- This is the upper housing of a two-roll wrap dispenser. Sheets are drawn over it and cut along its centre.
- Datum: product centre, z 0 at the drawer floor, y along the rolls (mm).
- Lower shell: rim 187 x 409 at z 24. Its 2.9 x 13 screws come from below, through seats at z 22.5 (x ±82, y -175 and 186) and z 38.5 (x 0, y -165, -12, 165). Its saddles, 1.6 thick at y -120, -48, 24 and 96, reach out to x ±20.8 and carry the centre land from below at z 46.7.
- Rails: 5.9 x 402.8 at x ±88, z 43.2, M3 thread in the far end. The near end must stay free lengthwise by 0.6.
- Cutters: an 11 mm collar, 31 long, slides on each rail for 369.6. A shoe 2.6 wide runs at x ±11.5 with its sole at z 48.8, pressed by up to 50 N; the arm's foot passes at z 53.5.
- Lids: x 19.9 to 77, y -192.4 to 169, sliding 3.8 towards +y to open. Hinge pins of 7 at x ±25, z 48.9. A tongue at x 52 to 60, top z 45.5, reaches 2.2 past the near edge. At the far end a nose 3 long, top z 33.5, reaches out to x 79.3 and hooks under the ledge.
- Roller: 13 x 312, lies loose along the left lid's outer edge at x -74.7, z 45.3, y -155 to 157.
- Kitchen use, 5 to 40 °C; 60,000 a year.

The deck has to hold two rails, two lids and two cutting lines in register, so one ABS moulding carries them all, mostly with 2 mm walls.

The centre land has a groove for each shoe, 4.2 mm wide at its floor, which leaves 0.8 mm on each side. Its lips stand at z 52 and 53, so the sheet spans the groove above the shoe and 0.5 mm under the arm's foot.

The ledges lie at z 36, 1.7 mm under the collars. End walls rise to z 48 to hold the rails and stop the collars. At the far end a rail is screwed through a counterbored hole, which needs a side core. At the near end it enters a blind socket and can slide.

That socket and the seats for the hinge pins are open below, so they leave the mould in the line of draw; the lower shell closes them. A pocket in the block at the near end catches each lid's tongue. Bosses of 6 mm with 2.2 mm pilot holes take the case screws.

CAD program (FreeCAD, mm):

```python
"""Deck."""

import math
import FreeCAD as App
import Part
from FreeCAD import Vector

LENGTH, WIDTH, HEIGHT = 409, 187, 61.8
WALL = 2
DRAFT = 1
RIB_DRAFT = 0.5
SIDE, END = WIDTH / 2, LENGTH / 2
SEAM, LEDGE, END_TOP, END_IN = 24, 36, 48, 200.5
UNDER = LEDGE - WALL
CORNER, EDGE_R, SKIRT_DRAFT, END_SLOPE = 1.5, 0.5, 1.5, 10
BAY_IN, BAY_OUT, BAY_NEAR, BAY_FAR = 19, 77.5, -192.4, 172.8
SLOT_X, SLOT_Y = 78.7, (-181, 162)  # the sheet leaves its bay here
BRIDGE_TOP, BRIDGE_X, BRIDGE_R = 54.7, 37, 56  # arched block at the near end
PARK_R, PARK_STEP, POCKET_X, POCKET_Y = 38, 1, (67.5, 74), 179.5
FIN_X, FIN_TOP, FIN_Y, FIN_LONG, FIN_RAMP = (80, 81.9), 42, (-104, 84.5), 24.5, 6  # fins keep the roller from rolling against the rod
RECESS_Y, RECESS_Z, RECESS_DEEP = (-203.2, -201.6), 41, 0.5  # in the sides of the near end wall; open at the top
LAND_Z, STRIP_Z, LANE_X, LANE_END, STRIP_END = 52, 53, 17.3, 196.3, 168
GROOVE_X, GROOVE_MOUTH, SHOULDER_W, SHOULDER_Z = 11.5, 7.4, 4.6, 51
GROOVE_W, GROOVE_Z = 4.2, 48.8  # its floor
ARCH = (39, 9.5)
HINGE = (25, 48.9)
SHIFT = 3.8
COVER_FAR = BAY_FAR - SHIFT
GUSSET_Y = (-120, -48, 24, 96)
SADDLE_X = 20.8
PIN_D = 7
PIN_PLAY = 0.4
SEAT_END = 198.7
TONGUE_X = (52, 60)
TONGUE_Z = 45.5
CATCH = 2.2
CATCH_PLAY = 0.5
NOSE_LONG = 3
NOTCH_X = 80.8
ROD, ROD_D = (88, 43.2), 5.9  # runs in ISO 3547 bushes of 6
ROD_FAR = 200.4
SOCKET_PLAY, SOCKET_SKIN, ROD_SEAT, ROD_HEAD_D = 0.3, 1.1, 2, 6.2
CORNER_SCREWS = [(a * 82, y, 22.5) for a in (1, -1) for y in (-175, 186)]  # where base and deck meet
LAND_SCREWS = [(0, y, 38.5) for y in (-165, -12, 165)]
BOSS_D = 6
PILOT_D = 2.2
CLEAR_D = 3.2


def lean(height, angle=DRAFT):
    return height * math.tan(math.radians(angle))


def taper(a, b, z0, z1, angle=DRAFT):
    """A drafted outline, from a to b at z0, whose sides lean in toward z1."""
    step = lean(abs(z1 - z0), angle)
    return [(a, z0), (b, z0), (b - step, z1), (a + step, z1)]


def between(a, b):
    return taper(a, b, 0, HEIGHT, 0)


def both_ends(corners):
    return corners + [(-y, z) for y, z in reversed(corners)]


def feature(front, side):
    """The solid that has the front view (x, z), an outline or a list of corners, and the side view (y, z), a list of corners."""
    if isinstance(front, list):
        front = Part.Face(Part.makePolygon([Vector(x, -LENGTH, z) for x, z in front + front[:1]]))
    side = Part.Face(Part.makePolygon([Vector(-LENGTH, y, z) for y, z in side + side[:1]]))
    across = side.extrude(Vector(2 * LENGTH, 0, 0))
    return front.extrude(Vector(0, 2 * LENGTH, 0)).common(across)


def arched(before, middle, after):
    """A front view with an arc through middle, from the last corner before it to the first one after it."""
    before = [Vector(x, -LENGTH, z) for x, z in before]
    after = [Vector(x, -LENGTH, z) for x, z in after]
    arc = Part.Arc(before[-1], Vector(middle[0], -LENGTH, middle[1]), after[0]).toShape()
    rest = Part.makePolygon(after + before[:1])
    return Part.Face(Part.Wire([*Part.makePolygon(before).Edges, arc, *rest.Edges]))


def u_shape(centre, radius, z, angle=DRAFT):
    """A half circle on sides that spread toward z."""
    x, top = centre
    spread = radius + lean(abs(top - z), angle)
    return arched(
        [(x - spread, z), (x - radius, top)],
        (x, top + radius),
        [(x + radius, top), (x + spread, z)],
    )


def vault(centre, radius, x, inner=None):
    """The part of a circle that lies beyond x and above the ledge's underside; a flat top can carry it on to inner."""
    top = centre[1] + math.sqrt(radius**2 - (x - centre[0]) ** 2)
    foot = centre[0] + math.sqrt(radius**2 - (UNDER - centre[1]) ** 2)
    middle = (centre[0] + radius * math.cos(math.radians(60)), centre[1] + radius * math.sin(math.radians(60)))
    start = [(x, UNDER)] if inner is None else [(inner, UNDER), (inner, top)]
    return arched([*start, (x, top)], middle, [(foot, UNDER)])


def bosses(places, height):
    """Screw bosses that hang from a wall, and their holes, which end 0.7 beyond the screws' tips."""
    spread = lean(height, RIB_DRAFT)
    boss = Part.makeCone(BOSS_D / 2, BOSS_D / 2 + spread, height)
    hole = Part.makeCone(PILOT_D / 2 + spread, PILOT_D / 2, height + 0.2)
    points = [Vector(*place) for place in places]
    return [boss.translated(at) for at in points], [hole.translated(at) for at in points]


def bridge(inset, x):
    """Front view of the arched block at the near end, from x outward."""
    return vault((BRIDGE_X, BRIDGE_TOP - BRIDGE_R), BRIDGE_R - inset, BRIDGE_X, x)


def drafted_block():
    """The skirt's outside, with round corners and a round top edge."""
    height = END_TOP - SEAM
    x, y = SIDE - CORNER, END - CORNER
    up = Vector(0, 0, 1)
    corner = Part.makeCone(CORNER, CORNER - lean(height, SKIRT_DRAFT), height, Vector(0, 0, 0), up, 90)
    corners = [
        corner.rotated(Vector(0, 0, 0), up, turn).translated(Vector(a * x, b * y, SEAM))
        for a, b, turn in ((1, 1, 0), (-1, 1, 90), (-1, -1, 180), (1, -1, 270))
    ]
    sides = feature(taper(-SIDE, SIDE, SEAM, END_TOP, SKIRT_DRAFT), between(-y, y))
    ends = feature(between(-x, x), taper(-END, END, SEAM, END_TOP, SKIRT_DRAFT))
    block = sides.fuse([ends, *corners]).removeSplitter()
    return block.makeFillet(EDGE_R, [edge for edge in block.Edges if edge.BoundBox.ZMin > END_TOP - 0.1])


def deck_outside():
    """The deck before it is hollowed."""
    reach = END_IN + 0.2 + lean(END_TOP - UNDER, END_SLOPE)
    inner, outer = (
        [(GROOVE_X + way * w / 2, z) for w, z in ((GROOVE_W, GROOVE_Z), (SHOULDER_W, SHOULDER_Z), (GROOVE_MOUTH, top))]
        for way, top in ((-1, LAND_Z), (1, STRIP_Z))
    )
    lane = [(-1, LAND_Z), *reversed(inner), *outer, (LANE_X, STRIP_Z), (LANE_X + 0.3, HEIGHT), (-1, HEIGHT)]
    notches = [
        (BAY_OUT + WALL, BAY_NEAR, BAY_NEAR + WALL),
        (SLOT_X, *SLOT_Y),
        (NOTCH_X, COVER_FAR - NOSE_LONG + CATCH - 0.3, BAY_FAR + 0.5),  # frees the cover's nose
    ]
    far = between(BAY_FAR - 1, END)
    raised = (
        feature(taper(0, BAY_IN + 0.3, UNDER, STRIP_Z, 0), between(-END, END))  # centre land
        .fuse(feature(bridge(0, 0), between(-END, BAY_NEAR + 1)))
        .fuse(feature(vault(ARCH, PARK_R, BAY_IN), far))
        .fuse(feature(taper(ARCH[0], BAY_OUT, UNDER, LEDGE + PARK_STEP), far))
        .fuse(feature(u_shape(HINGE, BRIDGE_TOP - HINGE[1], UNDER), far))  # hood over the far pin
        .fuse(feature(taper(BAY_IN, HINGE[0], UNDER, STRIP_Z, 0), far))
        .common(feature(between(0, SIDE), taper(-reach, reach, UNDER, HEIGHT, END_SLOPE)))
    )
    recess = [
        (SIDE, RECESS_Z),
        *[(SIDE - RECESS_DEEP - lean(z - SEAM, SKIRT_DRAFT), z) for z in (RECESS_Z, HEIGHT)],
        (SIDE, HEIGHT),
    ]
    deck = (
        drafted_block()
        .common(Part.makeBox(WIDTH, 2 * LENGTH, 2 * HEIGHT, Vector(0, -LENGTH, -HEIGHT)))
        .cut(feature(between(-1, WIDTH), taper(-END_IN, END_IN, END_TOP, LEDGE)))  # leaves the ledge and the end walls
        .cut(feature(recess, taper(*RECESS_Y, RECESS_Z, HEIGHT, -DRAFT)))
        .fuse(raised)
        .cut(feature(lane, taper(-LANE_END, LANE_END, HEIGHT, UNDER, RIB_DRAFT)))
        .cut(feature(taper(-1, LANE_X, LAND_Z, HEIGHT, 0), between(STRIP_END, END)))
    )
    # the bay
    bay = [
        (BAY_IN, BAY_OUT, BAY_NEAR, BAY_FAR),
        *[(BAY_OUT - 1, x, y0, y1) for x, y0, y1 in notches],
        (*POCKET_X, BAY_FAR, POCKET_Y),
    ]
    for x0, x1, y0, y1 in bay:
        deck = deck.cut(feature(taper(x0, x1, UNDER, HEIGHT, -DRAFT), taper(y0, y1, UNDER, HEIGHT, -DRAFT)))
    fin = [
        (FIN_X[0], LEDGE),
        (FIN_X[1] + 0.1, LEDGE),
        (FIN_X[1], FIN_TOP),
        (FIN_X[1] - 0.6, FIN_TOP),
        (FIN_X[1] - 1, FIN_TOP - 0.5),
    ]
    fin_side = both_ends([(FIN_LONG / 2, LEDGE), (FIN_LONG / 2 - FIN_RAMP, FIN_TOP)])
    for y in FIN_Y:
        deck = deck.fuse(feature(fin, [(y + along, z) for along, z in fin_side]))
    return deck.fuse(deck.mirror(Vector(0, 0, 0), Vector(1, 0, 0))).removeSplitter()


def rod_screw_holes():
    """The counterbored holes in the far wall."""
    along = Vector(0, 1, 0)
    holes = []
    for side in (1, -1):
        x, z = side * ROD[0], ROD[1]
        holes.append(Part.makeCylinder(CLEAR_D / 2, ROD_SEAT + 0.1, Vector(x, ROD_FAR - 0.1, z), along))
        holes.append(Part.makeCylinder(ROD_HEAD_D / 2, END - ROD_FAR, Vector(x, ROD_FAR + ROD_SEAT, z), along))
    return holes


def make_deck():
    def inside(z, size=SIDE):
        return size - WALL - lean(z - SEAM), z

    low, half = GROOVE_Z - WALL, GROOVE_W / 2 + 1.7
    under_land = [
        (0, UNDER),
        (BAY_IN - WALL, UNDER),
        (BAY_IN - WALL - 0.3, SHOULDER_Z - 0.5),
        (GROOVE_X + half + 0.3, SHOULDER_Z - 0.5),
        (GROOVE_X + half, low),
        (GROOVE_X - half, low),
        (GROOVE_X - half - 0.3, LAND_Z - WALL),
        (0, LAND_Z - WALL),
    ]
    inner_ends = both_ends([
        inside(SEAM, END),
        inside(END_TOP - WALL, END),
        (SEAT_END + 0.1, END_TOP - WALL),
        (SEAT_END - 0.05, HEIGHT),
    ])
    room = feature([(0, SEAM), inside(SEAM), inside(UNDER), (0, UNDER)], between(-END, END))
    room = room.fuse(feature(under_land, between(-END, END)))
    for x, *ends in ((HINGE[0], -END, BAY_NEAR - WALL), (HINGE[0] - PIN_D / 2 - WALL - 0.5, BAY_FAR + WALL, END)):
        room = room.fuse(feature(taper(BAY_IN - WALL - 1, x, UNDER, SHOULDER_Z - 0.5), taper(*ends, UNDER, HEIGHT)))
    room = (
        room.fuse(feature(bridge(WALL, LANE_X + WALL), taper(-END, BAY_NEAR - WALL, UNDER, HEIGHT)))
        .fuse(feature(vault(ARCH, PARK_R - WALL, HINGE[0]), between(BAY_FAR - 1, END)))
        # seats for the cover's pins, which gather them from below
        .fuse(feature(u_shape(HINGE, (PIN_D + PIN_PLAY) / 2, UNDER, 2), between(-END, END)))
        # keeper for its tongue
        .fuse(feature(taper(TONGUE_X[0] - 1, TONGUE_X[1] + 1.5, UNDER, TONGUE_Z + CATCH_PLAY, 3),
                      between(BAY_NEAR - WALL - 1, BAY_NEAR + 1)))
    )
    for y in GUSSET_Y:  # notches for the saddles
        room = room.fuse(feature(taper(GROOVE_X, SADDLE_X, UNDER, low, 0), taper(y - WALL, y + WALL, UNDER, low)))
    room = (
        room.common(feature(between(0, SIDE), inner_ends))
        # the rod's socket in the near wall, which a post of the base closes from below
        .fuse(feature(u_shape(ROD, (ROD_D + SOCKET_PLAY) / 2, SEAM, RIB_DRAFT),
                      taper(SOCKET_SKIN - END, 0.8 - END_IN, SEAM, HEIGHT)))
    )
    room = room.fuse(room.mirror(Vector(0, 0, 0), Vector(1, 0, 0))).removeSplitter()
    deck = deck_outside().cut(room).cut(rod_screw_holes()).removeSplitter()
    for places, ceiling in ((CORNER_SCREWS, UNDER), (LAND_SCREWS, LAND_Z - WALL)):
        posts, holes = bosses(places, ceiling - places[0][2])
        deck = deck.fuse(posts).cut(holes)
    return deck.removeSplitter()


result = make_deck()
Part.show(result)
```
